Roofers' locking pliers grip sheet between two wide steel faces, one on each jaw. This part is one such face. Both must match at the edges.

Datum: middle of the rear edge, x negative toward the front.

- The jaw's nose lies along the centre line on the side away from the work. It is about 10.6 mm wide at the rear, 5 mm at the front, and reaches 31 mm forward from a shoulder that locates the rear edge. It is 42CrMo4 steel and the joint is permanent.
- The front edge takes at least 140 mm of sheet and reaches into corners at both ends.
- One end must pass a bead that starts 6 mm behind the front edge and reaches 10 mm in from the tip.
- 4 kN presses on the face, at worst spread along the front edge. The tips should spring little.
- Two a tool: 16,000 a year, used in the wet.

Stiffness at the tips sets the thickness. At 6.2 mm, 25 N/mm along the front edge bends the root to 366 MPa, well within hardened C45. At 4 mm the tips would spring 3.7 times as far.

The outline is 160 mm wide in front, 82 mm at the rear and 32 mm deep, just covering the jaw's nose. Nothing behind the front edge is wider, so both tips reach a corner. One flank is straight. The other is hollowed to a 70 mm radius, which leaves only 4.9 mm of depth 10 mm in from the tip and clears the bead.

The tips end in a 0.8 mm land, since a feather edge would burn away. The rear corners have a 1 mm radius.

One laser-cut outline serves both jaws, ground on opposite faces. It is cut from thicker plate, welded to the jaw, milled flat to remove the weld's pull, then hardened, ground and nickel plated.

The model, in CadQuery:

```python
"""Upper plate."""

import cadquery as cq

PLATE_FRONT, PLATE_REAR, PLATE_DEPTH, PLATE_T = 160, 82, 32, 6.2
PLATE_HOLLOW_R = 70
PLATE_CORNER_R = 1
PLATE_LAND = 0.8  # a sharper tip would burn away

plate = (
    cq.Workplane("XY")
    .moveTo(0, -PLATE_REAR / 2)
    .lineTo(0, PLATE_REAR / 2)
    .lineTo(PLATE_LAND - PLATE_DEPTH, PLATE_FRONT / 2)
    .lineTo(-PLATE_DEPTH, PLATE_FRONT / 2)
    .lineTo(-PLATE_DEPTH, -PLATE_FRONT / 2)
    .lineTo(PLATE_LAND - PLATE_DEPTH, -PLATE_FRONT / 2)
    .radiusArc((0, -PLATE_REAR / 2), PLATE_HOLLOW_R)
    .close()
    .extrude(PLATE_T)
    .edges("|Z")
    .edges(">X")
    .fillet(PLATE_CORNER_R)
)

result = plate
```
